This part closes the lower end of a walking robot's shin and meets the floor through a glued rubber strip, 1.5 mm thick and 14 mm wide. Heights count down from the knee axis. Two side plates, 5 mm thick and 19 mm wide, have their inner faces 20.5 mm to each side of the middle and end at 118 mm. At 107 mm each has two holes, 6 mm to either side of its centre line, through which 2.2 mm tapping screws reach 5.7 mm inward. The rubber must touch the floor at 140 mm. A landing puts 30 N on it. The yearly need is thirty.

The plates should push on the foot and not hang on its screws, so it has a shoulder under each, 5 mm wide, at 118 mm. From there the sides slope in to a round tip of 19 mm radius, which ends at 138.5 mm and leaves 1.5 mm for the rubber. The strip bends round that radius without a kink.

Between the plates a block fills the 41 mm gap. Its 6 mm top bar holds the screws, in pilots 1.7 mm wide and 8 mm deep, drilled after printing. The rest is opened to 4 mm walls, with a 3 mm rib from the bar straight down to the tip, where the 30 N comes in.

All openings run through the 19 mm depth, so it prints in ABS on its side without support. Chamfers of 2 mm leave a 15 mm face for the strip.

The model, in FreeCAD:

```python
"""Foot. An arch with a middle rib; the plates' ends stand on its shoulders. Origin on the knee axis, x across the shin, y up."""

import math
import FreeCAD as App
import Part
from FreeCAD import Vector

TIBIA = 140
PILOT_D, PILOT_DEPTH = 1.7, 8
HORN_Z = 20.5
SHIN_T = 5
SHIN_END = -118
FOOT_W, FOOT_TOP, FOOT_SCREW_X, FOOT_SCREW_Z = 19, -104, 6, -107
FOOT_BAR, FOOT_WALL, FOOT_RIB, FOOT_R, FOOT_CHAMFER = 6, 4, 3, 19, 2
SOLE_T = 1.5

centre, shoulder = -TIBIA + SOLE_T + FOOT_R, HORN_Z + SHIN_T
slope = math.acos(FOOT_R / math.hypot(shoulder, SHIN_END - centre)) - math.atan2(SHIN_END - centre, shoulder)

def arch(radius, top, width):
    x, y = radius * math.cos(slope), centre - radius * math.sin(slope)
    wide = x + (top - y) * math.tan(slope)
    z = -width / 2
    right, left = Vector(x, y, z), Vector(-x, y, z)
    sides = Part.makePolygon([right, Vector(wide, top, z), Vector(-wide, top, z), left])
    arc = Part.Arc(left, Vector(0, centre - radius, z), right).toShape()
    return Part.Face(Part.Wire(sides.Edges + [arc])).extrude(Vector(0, 0, width))

foot = arch(FOOT_R, SHIN_END, FOOT_W)
rims = [e for e in foot.Edges if abs(abs(e.CenterOfMass.z) - FOOT_W / 2) < 0.01 and e.CenterOfMass.y < SHIN_END - 1]
foot = foot.makeChamfer(FOOT_CHAMFER, rims)
bar = Part.makeBox(2 * HORN_Z, FOOT_TOP - SHIN_END, FOOT_W, Vector(-HORN_Z, SHIN_END, -FOOT_W / 2))
foot = foot.fuse(bar).removeSplitter()

window_top = FOOT_TOP - FOOT_BAR
inner = arch(FOOT_R - FOOT_WALL, window_top, 2 * FOOT_W)
side = Part.makeBox(HORN_Z - FOOT_WALL - FOOT_RIB / 2, 2 * TIBIA, 4 * FOOT_W, Vector(FOOT_RIB / 2, -TIBIA, -2 * FOOT_W))
window = inner.common(side).Solids[0]
corners = [e for e in window.Edges if abs(e.CenterOfMass.y - window_top) < 0.01 and abs(e.CenterOfMass.z) < 0.01]
window = window.makeFillet(1.5, corners)
cutters = [window, window.mirror(Vector(0, 0, 0), Vector(1, 0, 0))]

for z in (FOOT_SCREW_X, -FOOT_SCREW_X):
    for s in (1, -1):
        cutters.append(Part.makeCylinder(PILOT_D / 2, PILOT_DEPTH, Vector(s * HORN_Z, FOOT_SCREW_Z, z), Vector(-s, 0, 0)))

result = foot.cut(cutters)
Part.show(result)
```
